Design the element that melts to clear a fault in an 8.3 kV, 50 A fuse: two work in parallel, so 1,200 a year, buried in packed quartz sand. It is carried by a 304 mm ceramic core whose four fins have 2 mm tip radii centred on a 20 mm square, with notches 8 mm long every 24 mm along each fin that it must not cross, and it ends on flat copper tabs 10 mm wide, 12 mm from the axis, which reach 13 mm along the core from each end. A 50 kA fault has to be broken against a supply peak of 11.7 kV, a 3 mm solder bead at mid-length parts it in a long overload, and the whole fuse support may lose no more than 35 W.

The arcs must together oppose 11.7 kV, so the ribbon needs many weak places in series. Laid straight along the core it would have room for about 25, at 12 mm spacing. Wound round the fins, rising 12 mm on each side, it is about 650 mm long and passes between the notches. Of its 25 flat spans, 23 have two holes each. That makes 46 necks, at about 255 V each.

I choose fine silver because it conducts best and doesn't oxidise over years of heat. The foil is cut, perforated and folded round the fins, soft enough at 0.2 mm to take their 2 mm radius.

It is 4 mm wide, so the pair has 1.6 mm² and 6.5 milliohm before the holes. With them I estimate 8.4, or 50² x 0.0084 = 21 W cold. A 2.5 mm hole leaves 0.3 mm² of the ribbon's 0.8, so a fault melts the necks first.

The end spans have no holes, which leaves whole metal to weld. At mid-length, 9.5 mm between two holes takes the bead.

The part in build123d (millimetres):

```python
"""Ribbon."""

from math import atan, cos, degrees, pi, sin
from build123d import *

FIN_SQUARE = 20
FIN_R = 2
RIBBON_W, RIBBON_T, RIBBON_RISE, RIBBON_SPANS, NECK_HOLE, NECK_PITCH = 4, 0.2, 12, 25, 2.5, 12
RIBBON_SLOPE = RIBBON_RISE / (FIN_SQUARE + pi / 2 * (FIN_R + RIBBON_T / 2))

climb, bend_r = atan(RIBBON_SLOPE), FIN_R + RIBBON_T / 2
corner = Vector(FIN_SQUARE, -FIN_SQUARE, FIN_SQUARE * RIBBON_SLOPE) / 2
with BuildSketch(Plane.YZ.offset(corner.X)) as section, Locations((corner.Y - bend_r, corner.Z)):
    Rectangle(RIBBON_T, RIBBON_W / cos(climb))
with BuildPart() as span:
    extrude(section.sketch, FIN_SQUARE / cos(climb), dir=(-cos(climb), 0, -sin(climb)))
with BuildPart() as pierced:
    add(span.part)
    with Locations(Rot(90, 0, degrees(climb))), GridLocations(NECK_PITCH, 0, 2, 1):
        Hole(NECK_HOLE / 2, FIN_SQUARE)
with BuildPart() as bend:
    lead = 2 * pi * bend_r * RIBBON_SLOPE
    sweep(section.sketch, Location(corner, -90) * Edge.make_helix(lead, lead / 4, bend_r), is_frenet=True)
places = [Location((0, 0, (n - RIBBON_SPANS // 2) * RIBBON_RISE), 90 * n) for n in range(RIBBON_SPANS)]
with BuildPart() as ribbon:
    for feature, where in ((bend, places[:-1]), (pierced, places[1:-1]), (span, (places[0], places[-1]))):
        with Locations(*where):
            add(feature.part)

result = ribbon.part
```
